Please design the pinion that takes the drive of a welding carriage round a right angle, from an upright gearmotor to the axle. All heights are from the point where the two axes cross.

It meshes with a straight bevel gear of 32 teeth, module 1.25, 20 degree pressure angle and 6 mm face, at a ratio of 17:32. The motor shaft is 8 mm, with a flat 3 mm from its axis, and reaches down to 15 mm. The motor's pilot begins at 36.5 mm. A 6802 bearing (15 x 24 x 5) sits between 21.5 and 26.5 mm and must take the tooth load. Above it the housing's bore is 21.5 mm, with a hole for a key at 29.5 mm.

Torque is 3.5 N m continuous and 5 N m briefly, in both directions, in grease. 300 a year.

The ratio gives 17 teeth. On a pitch cone of 28 degrees these act like 17 / cos 28° = 19 teeth, so the flanks are not undercut. At mid-face the radius is 9.2 mm, and 3.5 N m makes 380 N on a small tooth. I choose 16MnCr5 with case-hardened teeth and full round roots.

The blank is turned and the gaps are milled on a dividing head, which suits 300 a year. Behind the teeth a 17.5 mm shoulder rests on the bearing's inner ring, and a 15 mm journal runs through it. Journal and bore are ground in one holding after hardening, so the bearing seat runs true to the motor shaft.

The hub narrows to 14.8 mm, so that the bearing slides over it, and ends at 33.5 mm, 3 mm short of the motor's pilot. An M5 set screw at 29.5 mm bears on the shaft's flat.

CAD program (FreeCAD, mm):

```python
"""Bevel pinion. Case-hardened, like the gear: the flanks see 935 MPa at the rated torque and 1120 at the peak, and bear 1450."""

import FreeCAD as App
import Part
from FreeCAD import Vector
from math import atan2, cos, hypot, pi, radians, sin, sqrt

LEAD_IN = 0.3

MODULE, PINION_TEETH, GEAR_TEETH = 1.25, 17, 32  # module
BEVEL_FACE, PRESSURE_ANGLE, BACKLASH, ROOT_CENTRE = 6, 20, 0.14, 0.85
CONE_DISTANCE = MODULE * hypot(PINION_TEETH, GEAR_TEETH) / 2
PINION_SHOULDER, PINION_SCREW_AT, PINION_BACK = 21.5, 29.5, 33.5  # from the apex
PINION_SHOULDER_D = 17.5
PINION_HUB_D = 14.8
MOTOR_SHAFT_D = 8
PINION_BEARING_BORE = 15
PINION_BEARING_W = 5
PINION_JOURNAL_D = PINION_BEARING_BORE + 0.01
SCREW_D, SCREW_DEPTH = 5, 4.5


def turned(points):
    """Revolves a closed outline (r, z) about the z axis."""
    outline = [Vector(r, 0, z) for r, z in points]
    face = Part.Face(Part.makePolygon([*outline, outline[0]]))
    return face.revolve(Vector(0, 0, 0), Vector(0, 0, 1), 360)


def cone_angle(teeth):
    return atan2(teeth, PINION_TEETH + GEAR_TEETH - teeth)


def on_cone(teeth, height, share=1):
    """(r, z) from the apex of a point so high over the pitch cone at the heel, at that share of the cone distance."""
    a = cone_angle(teeth)
    return share * (CONE_DISTANCE * sin(a) + height * cos(a)), share * (CONE_DISTANCE * cos(a) - height * sin(a))


def gap_side(teeth):
    """One side of a tooth gap on the back cone, as (height over the pitch cone, across): the flank from its tip, and the bottom of the root."""
    virtual = MODULE * teeth / 2 / cos(cone_angle(teeth))
    turn, pressure = (pi * MODULE + BACKLASH) / 4 / virtual, radians(PRESSURE_ANGLE)
    base, flank = virtual * cos(pressure), virtual * sin(pressure)
    centre = Vector(base * cos(turn + pressure) - virtual, base * sin(turn + pressure), 0)
    low, top = Vector(-ROOT_CENTRE, 0, 0), 1.05 * MODULE
    root = (centre - low).Length - flank
    foot = low + (centre - low).normalize() * root
    tip = Vector(top, centre.y - sqrt(flank ** 2 - (top - centre.x) ** 2), 0)
    waist = centre + ((tip + foot) * 0.5 - centre).normalize() * flank
    return tip, waist, foot, Vector(-ROOT_CENTRE - root, 0, 0)


def gap_outline(teeth, share):
    """The outline of a tooth gap, square to the pitch cone at that share of the cone distance."""
    def place(point, side=1):
        r, z = on_cone(teeth, point.x, share)
        return Vector(r, side * share * point.y, z)

    tip, waist, foot, bottom = gap_side(teeth)
    return Part.Wire([
        Part.Arc(place(tip), place(waist), place(foot)).toShape(),
        Part.Arc(place(foot), place(bottom), place(foot, -1)).toShape(),
        Part.Arc(place(foot, -1), place(waist, -1), place(tip, -1)).toShape(),
        Part.LineSegment(place(tip, -1), place(tip)).toShape(),
    ])


def bevel_gaps(teeth):
    """Straight gaps with full round roots, which run to the apex at the origin."""
    cutter = Part.makeLoft([gap_outline(teeth, share) for share in (0.6, 1.02)], True, True)
    return [cutter.rotated(Vector(0, 0, 0), Vector(0, 0, 1), 360 * k / teeth) for k in range(teeth)]


def on_back_cone(teeth, share, r):
    """Where the cone square to the teeth at that share of the cone distance has the given r."""
    a = cone_angle(teeth)
    return r, (share * CONE_DISTANCE - r * sin(a)) / cos(a)


TOE = 1 - BEVEL_FACE / CONE_DISTANCE
PINION_TEETH_OUTSIDE = [
    on_cone(PINION_TEETH, MODULE, TOE),
    on_cone(PINION_TEETH, MODULE),
    on_back_cone(PINION_TEETH, 1, PINION_SHOULDER_D / 2),
]
PINION_HUB = [
    (PINION_SHOULDER_D / 2, PINION_SHOULDER - LEAD_IN),
    (PINION_SHOULDER_D / 2 - LEAD_IN, PINION_SHOULDER),
    (PINION_JOURNAL_D / 2, PINION_SHOULDER),
    (PINION_JOURNAL_D / 2, PINION_SHOULDER + PINION_BEARING_W),
    (PINION_HUB_D / 2, PINION_SHOULDER + PINION_BEARING_W),
    (PINION_HUB_D / 2, PINION_BACK - LEAD_IN),
    (PINION_HUB_D / 2 - LEAD_IN, PINION_BACK),
]
bore_r, front = MOTOR_SHAFT_D / 2, PINION_TEETH_OUTSIDE[0][1]
PINION_BORE = [
    (bore_r + LEAD_IN, PINION_BACK),
    (bore_r, PINION_BACK - LEAD_IN),
    (bore_r, front + LEAD_IN),
    (bore_r + LEAD_IN, front),
]

pinion = turned([*PINION_TEETH_OUTSIDE, *PINION_HUB, *PINION_BORE])
pinion = pinion.cut(bevel_gaps(PINION_TEETH))
screw_hole = Part.makeCylinder(SCREW_D / 2, SCREW_DEPTH, Vector(PINION_HUB_D / 2, 0, PINION_SCREW_AT), Vector(-1, 0, 0))

result = pinion.cut(screw_hole)
Part.show(result)
```
